A starter battery of 315 x 175 x 190 mm and 19.5 kg, its edges rounded by 4 mm, hangs out beside the frame of a tracked orchard machine, and this part carries it over ruts with shocks of 3 g; 200 a year, in mud and under the hose. The frame rail is 40 mm wide and flat on top between corners rounded by 6 mm; from its outer edge, three M8 threads lie 17 mm inward and 110 mm apart, and the battery stands from 5.5 to 180.5 mm outward, centred on the middle thread. A steel strap 24 mm wide and 2 mm thick starts under the middle bolt, passes over the battery and ends in a foot with an M8 bolt 203.5 mm outward, 37 mm above the rail, which must be able to draw the strap tight.

The battery's middle is 93 mm outside the rail, so the tray is a cantilever. The rail's rounded corner gives no support, so at 3 g the tray bends with 574 x 0.099 = 57 N m where the flat ends. There the tray is a plain sheet 307 mm wide, and 3 mm of thickness gives 123 MPa, about half the yield of S235. The three bolts lie 11 mm from there and share about 5.2 kN.

Lips on three sides keep the battery from sliding. The end lips are 34 mm high and leave 0.3 mm at each end. The outer lip stands 4 mm off the battery, so that the strap can pass down inside it.

In the middle that lip rises and folds outward into a lug 28 mm wide. Beside the lug the lip is 26 mm high, so the lug stands straight for 2 mm before its fold begins, and the edge break can turn the corner at its foot. The lug lies 3 mm below the strap's foot, so the bolt pulls the strap down on the battery before the two meet.

One laser-cut blank with its folds makes the tray, without welds. The free edges are broken by 0.3 mm and the tray is powder coated. That includes the lug's two sides: they stand out 2 mm on each side of the strap, which would leave them open and sharp if they stayed as cut.

The model, in CadQuery:

```python
"""Battery tray.

x = 0 is the middle thread and z = 0 the rail's top. Outward is -y, and the rail's outer edge lies at y = -235.
"""

import cadquery as cq

CLEAR = {3: 3.4, 4: 4.5, 5: 5.5, 6: 6.6, 8: 9, 10: 11, 12: 13.5, 16: 17.5}
RAIL_Y = 215
RAIL_IN = RAIL_Y - 20
BUSH_Y = RAIL_Y + 3
TRAY_BOLT_XS = (-110, 0, 110)
EDGE_BREAK = 0.3  # the free edges are ground off with a flap wheel before the tray is coated
BATTERY_Y = -328
BATTERY = (315, 175, 190)
TRAY_T = 3
TRAY_LIP = 34
TRAY_EDGE = BATTERY_Y - BATTERY[1] / 2 - 1
STRAP_BOLT_Y = TRAY_EDGE - 20

half, lug = BATTERY[0] / 2, 14
lip = TRAY_LIP - 2 * TRAY_T - 2  # the outer lip ends 2 below the lug's fold, so that the edge break can turn the corner
inner, outer = TRAY_T, 2 * TRAY_T  # bend radii
lip_in = TRAY_EDGE - 3
lip_out = lip_in - TRAY_T
side_in = half + 0.3
side_out = side_in + TRAY_T

# floor and outer lip
floor = (
    cq.Workplane("YZ")
    .moveTo(-RAIL_IN - 5, 0)
    .lineTo(lip_out + outer, 0)
    .tangentArcPoint((-outer, outer))
    .lineTo(lip_out, lip)
    .lineTo(lip_in, lip)
    .lineTo(lip_in, outer)
    .tangentArcPoint((inner, -inner))
    .lineTo(-RAIL_IN - 5, TRAY_T)
    .close()
    .extrude(half - 4, both=True)
)

# lug for the strap, folded outward
strap_lug = (
    cq.Workplane("YZ")
    .moveTo(lip_in, lip)
    .lineTo(lip_in, TRAY_LIP - outer)
    .tangentArcPoint((-outer, outer))
    .lineTo(STRAP_BOLT_Y - 14, TRAY_LIP)
    .lineTo(STRAP_BOLT_Y - 14, TRAY_LIP - TRAY_T)
    .lineTo(lip_out - inner, TRAY_LIP - TRAY_T)
    .tangentArcPoint((inner, -inner))
    .lineTo(lip_out, lip)
    .close()
    .extrude(lug, both=True)
)

# side lips
side = (
    cq.Workplane("XZ", origin=(0, BATTERY_Y, 0))
    .moveTo(half - 4, 0)
    .lineTo(side_out - outer, 0)
    .tangentArcPoint((outer, outer))
    .lineTo(side_out, TRAY_LIP)
    .lineTo(side_in, TRAY_LIP)
    .lineTo(side_in, outer)
    .tangentArcPoint((-inner, -inner))
    .lineTo(half - 4, TRAY_T)
    .close()
    .extrude(BATTERY[1] / 2 - 6, both=True)
)

tray = floor.union(strap_lug).union(side).union(side.mirror("YZ"))


def through(edge):
    return abs(edge.Length() - TRAY_T) < 0.001


# both corners of the sheet's free cut edges; the lug's sides too: they stand out beside the strap
tray = (
    tray.faces()
    .filter(lambda face: any(through(e) for e in face.Edges()))
    .edges()
    .filter(lambda e: not through(e))
    .chamfer(EDGE_BREAK)
)

# holes that a screw covers stay as cut
bolts = (
    cq.Workplane("XY")
    .pushPoints([(dx, -BUSH_Y) for dx in TRAY_BOLT_XS] + [(0, STRAP_BOLT_Y - 2)])
    .circle(CLEAR[8] / 2)
    .extrude(300, both=True)
)

result = tray.cut(bolts)
```
